- Stops cold air from entering a port's sleeve at the chamber end, in a freezer designed for -86 °C. It is pulled out by hand when a probe or hose is led through.
- The polycarbonate sleeve has a 25.4 mm bore and a 32 mm outside diameter. Its mouth is flush with the chamber's inner face, in a hole of 32.4 mm. The joint round the sleeve should be covered.
- The plug goes in from the chamber side and must stay in place by itself, in a lid port facing down as well as in a wall port.
- Sample racks leave 48 mm of free length in the chamber, in which it must stand and be drawn out.
- Wiped with mild detergent and 70% ethanol.
- Needed: 1200 a year.

At -86 °C most rubbers are stiff, so I use silicone, in a grade that stays flexible at that temperature. It also stands the ethanol.

- **Beads:** the 24.8 mm stem clears the bore by 0.3 mm all round. Only two beads of 26.6 mm touch it, each squeezed by 0.6 mm a side. They seal and hold, while the rest of the stem slides in freely.
- **Hollow stem:** the wall is 2 mm near the open end and 2.3 mm near the head. It can give inward under the beads, which a solid stem would resist. The taper also frees the mould's core.
- **Head:** 38 mm across, it laps 2.8 mm beyond the 32.4 mm hole and covers the joint. It is 4 mm thick in the middle.
- **Grip:** the head's 1 mm rim lies flat on the chamber's face, so on a smooth dome alone a gloved hand would find nothing to pull. A pull tab is therefore moulded on the head's middle, 15 mm wide, 5 mm thick and 15 mm high. Tab, head and 15 mm stem need 15 + 4 + 15 = 34 mm to come out, within the 48 mm.

It is pressed in a mould that parts under the head. The tab draws straight out of the head's half. The beads stand 0.9 mm proud, and the rubber stretches enough to leave their grooves.

CAD program (CadQuery, mm):

```python
"""Port plug. A hollow stem that clears the sleeve; two beads seal in it."""

import cadquery as cq

PORT_BORE = 25.4
PLUG_L, PLUG_D, PLUG_WALL, PLUG_SQUEEZE, PLUG_BEADS = 15, 24.8, 2, 1.2, (5, 11)
TAB_W, TAB_T, TAB_H = 15, 5, 15

r, crest = PLUG_D / 2, (PORT_BORE + PLUG_SQUEEZE) / 2
beads = [point for z in PLUG_BEADS for point in ((r, z - 1.4), (crest, z - 0.2), (crest, z + 0.2), (r, z + 1.4))]

# A profile of radius and z, revolved.
profile = (
    cq.Sketch()
    .polygon([(0, -4), (12, -4), (19, -1), (19, 0), (r, 0), *beads, (r, PLUG_L - 1), (r - 0.5, PLUG_L),
              (r - PLUG_WALL, PLUG_L), (r - PLUG_WALL - 0.3, 0), (0, 0), (0, -4)])
    .vertices(cq.selectors.NearestToPointSelector((12, -4, 0)))
    .fillet(12)
    .reset()
    .vertices(cq.selectors.NearestToPointSelector((r - PLUG_WALL - 0.3, 0, 0)))
    .fillet(1)
    .reset()
)

# The pull tab on the head's middle; it runs 1 mm into the head.
tab = (
    cq.Workplane("XY", origin=(0, 0, -4 - TAB_H))
    .box(TAB_W, TAB_T, TAB_H + 1, centered=(True, True, False))
    .edges("|Z or <Z")
    .fillet(1)
)

result = cq.Workplane("XZ").placeSketch(profile).revolve(360, (0, 0, 0), (0, 1, 0)).union(tab)
```
